We need the front right corner post of a 2200 mm high switchgear cabinet, one in each of 600 cabinets a year. Sizes run inward, back and up from its outer front bottom corner.

- Brackets inside both ends are tapped M8, 25 back, 25 and 75 from the end.
- Side rails lie flush with its side from 47 back, 50 high at the bottom and 12 at the top.
- Front rails start 40 in.
- Inner rails screw on 40 in, 62 back. Hinges screw to the front, 30 in. Both use 5.5 thread-forming screws at heights of 12.5 plus multiples of 25.
- The side sheet's tongues, 1.5 x 30, enter from behind, 19.25 in, at 400, 1100 and 1800 up.
- A door lock, 20 wide and 22 high, passes the front 35 in, 2025 up. Its cam grips behind the front face, reaching 35 down.

Lifted by three corners, the 600 kg cabinet pulls each post with 600 x 9.81 / 3 = 1960 N.

Brackets, rails and hinges screw to this post from three directions, so one folded section offers a face to each: a 40 mm front flange, a 50 mm side, and behind them a second flange ending in a wing for the inner rails. It is 2 mm galvanised steel, punched flat and folded, and needs no finish afterwards.

- Rows of 4.4 mm pilots at 25 mm put hinges and rails on one pitch.
- Rear flange and wing stop 54 mm short of both ends, where the side rails, up to 50 mm high, come in. The side is trimmed to 45.5 mm there, 1.5 mm clear of them.
- Slots of 2.2 x 31 mm take the sheet's tongues.
- A notch 18 x 26 mm, open to the front flange's edge, passes the lock with 2 mm above and below. The two pilots that would break its edge are left out.

Lifting decides nothing: even a trimmed end keeps about 145 mm² beside its M8 hole, and 1960 / 145 = 14 MPa.

CAD program (CadQuery, mm):

```python
"""Front lock post, drawn upside down: x runs inward and y back from its outer front top corner, and z runs down."""

import cadquery as cq

H = 2200
T = 2
THIN = 1.5
POST_BEND = 2.5
PILOT = 4.4
M8_CLEAR = 9
WEB, FLANGE, WING = 50, 40, 72
GRID, GRID_LINE, WING_LINE = 25, 30, 62
CORNER_CUT = 54  # step and wing of a post stop short of its ends
MID_RECESS = 20
TONGUES = (400, 1100, 1800)
BUSBAR_LOCK = (965, 2025)


def row(first, last, pitch):
    return [first + k * pitch for k in range(int((last - first) / pitch + 1e-6) + 1)]


def grid(low, high):
    """The heights of the frame's holes between two levels."""
    return [z for z in row(GRID / 2, H, GRID) if low < z < high]


lock_z = H - BUSBAR_LOCK[1]
outer = POST_BEND + T  # outside radius of the bends

post = (
    cq.Workplane("XY")
    .moveTo(FLANGE, 0)
    .lineTo(outer, 0)
    .tangentArcPoint((0, outer), relative=False)
    .lineTo(0, WEB - outer)
    .tangentArcPoint((outer, WEB), relative=False)
    .lineTo(FLANGE - outer, WEB)
    .tangentArcPoint((FLANGE - T, WEB + POST_BEND), relative=False)
    .lineTo(FLANGE - T, WING)
    .lineTo(FLANGE, WING)
    .lineTo(FLANGE, WEB + POST_BEND)
    .tangentArcPoint((FLANGE - outer, WEB - T), relative=False)
    .lineTo(outer, WEB - T)
    .tangentArcPoint((T, WEB - outer), relative=False)
    .lineTo(T, outer)
    .tangentArcPoint((outer, T), relative=False)
    .lineTo(FLANGE, T)
    .close()
    .extrude(H)
)

for z in (0, H - CORNER_CUT):
    corner = cq.Workplane("XY").box(FLANGE, WING - WEB + outer, CORNER_CUT, centered=False)
    post = post.cut(corner.translate((0, WEB - outer, z)))

web_holes = (
    cq.Workplane("YZ")
    .pushPoints([(WEB / 2, z) for z in row(GRID, H, 2 * GRID)])
    .circle(M8_CLEAR / 2)
    .extrude(T)
)
flange_holes = (
    cq.Workplane("XZ")
    .pushPoints([(GRID_LINE, z) for z in grid(100, H - 100) if abs(z - lock_z) > GRID])
    .circle(PILOT / 2)
    .extrude(-T)
)
wing_holes = (
    cq.Workplane("YZ", origin=(FLANGE - T, 0, 0))
    .pushPoints([(WING_LINE, z) for z in grid(CORNER_CUT, H - CORNER_CUT)])
    .circle(PILOT / 2)
    .extrude(T)
)
# for the side sheets' tongues
tongue_slots = (
    cq.Workplane("XZ", origin=(0, WEB - T, 0))
    .pushPoints([(MID_RECESS - THIN / 2, z) for z in TONGUES])
    .rect(2.2, 31)
    .extrude(-T)
)
# lets the top door's lock through
lock_notch = cq.Workplane("XY").box(FLANGE - 22, T, 26, centered=False).translate((22, 0, lock_z - 13))

result = post.cut(web_holes).cut(flange_holes).cut(wing_holes).cut(tongue_slots).cut(lock_notch)
```
